On a glue dispenser's moving head, this part carries two screw slides and lets them shift 15 mm forward and back from the middle. It lies on a flat arm 100 mm wide, with two M5 threads 42 mm either side of the arm's centre line. Those threads lie 27 mm behind the slides' mounting plane at mid-setting; a block stands 39 mm behind them. The slides bolt on with M4 screws from behind, at -31, 1, 28 and 60 mm from the centre line, 9.5 and 20.5 mm above the arm. In the worst fault, 525 N pushes up 70 mm in front of the mounting plane. A control box has its side 101 mm to the right, and a finger must fit between (25 mm). The box's front lies 30 mm behind the mounting plane at mid-setting, and its underside 10 mm above the arm's top when the head is at its highest. The right slide reaches 128 mm to the right and 34 mm above the arm. We build 60 machines a year.

One face lies on the arm and one carries the slides, so an angle does it. I saw it from 6061-T6 extrusion, 50 x 30 x 6, and only groove, slot and drill it.

A groove 1 mm deep and 100.2 wide fits over the arm and keeps the bar square while it slides. Two slots, 35 x 5.5, give the M5 screws their 15 mm each way. The 50 mm foot stops 1 mm short of the block when right back.

The foot is weakest at the slots: 525 x 112 = 59 N m with the bar right forward, on (140 - 11) x 5² / 6 = 537 mm³, gives 110 MPa.

The length is 140, so the end stays 31 mm from the control box. The slides overhang it, and are held by their inner halves. The right one reaches 27 mm past the box's side: with the bar right back and the head at its highest, it rises past the box's front with only 15 mm between them, 10 too few for a finger. The bar can't cure that, as its travel and the slides' places are given. So I ask the designer of the post under the box to make it 50 mm longer, 358 instead of 308: the box's underside then lies 60 mm above the arm's top at its highest, and the slide stops 26 mm below it. The bar keeps its shape; until the box stands that high, the trap remains.

The model, in build123d:

```python
"""Cross bar. An angle whose grooved foot slides on the arm. It ends 31 short of the control box's side, so that it can catch no finger there. Its lowest face is z = 0, 1 below the arm's top."""

from build123d import *

UP = (0, 0, 1)
FRONT = (0, -1, 0)
ABOVE = (Align.CENTER, Align.CENTER, Align.MIN)
BELOW = (Align.CENTER, Align.CENTER, Align.MAX)
BOTH = (-1, 1)
CLEARANCE = {3: 3.4, 4: 4.5, 5: 5.5, 6: 6.6, 8: 9}
AXIS_X = -47  # the arm's centre line, in the machine
CARRIAGE_Z = 248
ARM_W = 100
HEAD_X, BAR_Y = -32.5, -60
BAR_L, BAR_FOOT, BAR_H, BAR_T, BAR_GROOVE = 140, 50, 30, 6, 1
BAR_Z = CARRIAGE_Z - BAR_GROOVE
REACH, REACH_X, REACH_Y = 15, 42, -33
TRAVERSE_Z, TRAVERSE_X = 263, 57.5
SLIDE_MOUNTS = [(x, j * 5.5) for x in (-44, -12) for j in BOTH]  # from each slide's middle, on its inner half


def at(point, way=UP, x=None):
    """The place at a point with its z along way."""
    return Plane(point, x_dir=x, z_dir=way).location


def on(way, *points):
    """Places on a face that looks along way."""
    return Locations(*[at(p, way) for p in points])


def hole(d, depth):
    Cylinder(d / 2, depth, align=BELOW, mode=Mode.SUBTRACT)


with BuildPart() as bar:
    with BuildSketch(Plane.YZ):
        Rectangle(BAR_FOOT, BAR_T, align=Align.MIN)
        Rectangle(BAR_T, BAR_H, align=Align.MIN)
    extrude(amount=BAR_L / 2, both=True)
    with Locations((0, BAR_FOOT / 2)):
        Box(ARM_W + 0.2, BAR_FOOT, BAR_GROOVE, align=ABOVE, mode=Mode.SUBTRACT)
    with BuildSketch():
        with Locations(*[(i * REACH_X, REACH_Y - BAR_Y) for i in BOTH]):
            SlotOverall(2 * REACH + 5, CLEARANCE[5], rotation=90)
    extrude(amount=BAR_T, mode=Mode.SUBTRACT)
    with on(FRONT, *[(HEAD_X - AXIS_X + i * (TRAVERSE_X + x), 0, TRAVERSE_Z - BAR_Z + y) for i in BOTH for x, y in SLIDE_MOUNTS]):
        hole(CLEARANCE[4], BAR_T)

result = bar.part
```
